- A pair of these rods guides a small carriage with a liquid outlet across a bridge.
- The bridge's end blocks face each other 250 mm apart. Each has a blind seat 10 mm deep per rod, bored to suit. The two rods lie level, 28 mm apart.
- The carriage slides on plain bronze bushes, also bought to suit.
- Normal load: up to 5 N on one rod, at any place. It should sag less than 0.3 mm.
- Worst case: the outlet strikes a test tube while the bridge moves. The motor then pushes with 32 N, 67 mm below the rods and square to them. No rod may stay bent.
- The rods must go in without forcing the blocks apart.
- Air with salt splashes; 800 a year.

The crash sets the diameter. A push of 32 N, 67 mm down, becomes 32 × 67 / 28 = 77 N up on one rod and down on the other, where the normal load of up to 5 N comes on top. At mid-span, with the ends taken as hinged, these 82 N bend a rod with 82 × 250 / 4 = 5,100 N mm. Its half of the push itself adds 1,000 sideways, which makes 5,200 in all. A 6 mm rod sees 5,200 / 21.2 = 245 MPa, just over the 240 or so at which stainless 303 yields. So the rod depends on its 10 mm deep seats, which hold the ends. On hinges the ends would tilt by 82 × 250² / (16 × 193,000 × 63.6) = 0.026 rad; seats bored 0.03 mm over the rod let them tilt by only 0.003. Stiff seats would thus take 0.023 × 2 × 193,000 × 63.6 / 250 = 2,300 N mm off the bending, and a tenth of that is enough. Without them there is no margin. By the same hinged sum a 5 mm rod would see 424 MPa.

In normal use 5 N gives 0.13 mm of sag.

The length is 269 mm: the gap plus both seats, less 1 mm, so that a rod never bottoms in both blocks.

The rods are faced and chamfered on a lathe, then ground, because bronze bushes need a smooth and true surface. The 0.5 mm chamfers lead them into seats and bushes. They have no other features; anything cut into the surface would cross a bush's path or weaken the middle.

CAD program (CadQuery, mm):

```python
"""Cross rod."""

import cadquery as cq

LEAD = 0.5
BLOCK_IN = 125
CROSS_D = 6
CROSS_DEPTH = 10
CROSS_L = 2 * (BLOCK_IN + CROSS_DEPTH) - 1


def bar(d, length):
    return cq.Workplane("XY").circle(d / 2).extrude(length).faces("<Z or >Z").chamfer(LEAD)


result = bar(CROSS_D, CROSS_L)
```
